A robot's round pedestal has a hand opening for its motor leads. This part closes it.
- Datum: centre of the opening, on a flat machined into the column.
- The opening is 61 mm square. The flat is 88 mm high between two ledges and 88.7 mm wide.
- Four M4 threads on a 76 mm square, 9 mm deep.
- It must keep fingers out (IP20) and bear a 100 N push by hand.
- Service staff take it off with a hex key. Dry factory; it is in plain view.
- 800 a year.

This is a flat cover with no load but a push, so it is laser cut from 5052 sheet, with no bends and no tool.

At 86 mm square it leaves 1 mm to each ledge and overlaps the opening by about 12 mm all round. The four 4.5 mm holes sit 5 mm in from the edges, which leaves 2.75 mm of metal outside them. The corners have a 2 mm radius.

The sheet is 1.5 mm thick. Taken as a plate resting on the opening's edges, it gives about 0.2 mm under 100 N at its centre.

CAD program (FreeCAD, mm):

```python
"""Access plate."""

import FreeCAD as App
import Part
from FreeCAD import Vector

M4_CLEAR = 4.5


def grid(dx, dy, x=0, y=0):
    return [(x + i * dx / 2, y + j * dy / 2) for i, j in ((1, 1), (-1, 1), (-1, -1), (1, -1))]


HATCH = 86
HATCH_T = 1.5
HATCH_SCREWS = grid(76, 76)


def bore(shape, d, low, high, at=((0, 0),)):
    return shape.cut([Part.makeCylinder(d / 2, high - low, Vector(x, y, low)) for x, y in at])


def slab(length, width, r, height):
    box = Part.makeBox(length, width, height, Vector(-length / 2, -width / 2, 0))
    corners = [e for e in box.Edges if abs(e.CenterOfMass.z - height / 2) < 1e-6]
    return box.makeFillet(r, corners)


plate = slab(HATCH, HATCH, 2, HATCH_T)
plate = bore(plate, M4_CLEAR, 0, HATCH_T, HATCH_SCREWS)

result = plate
Part.show(result)
```
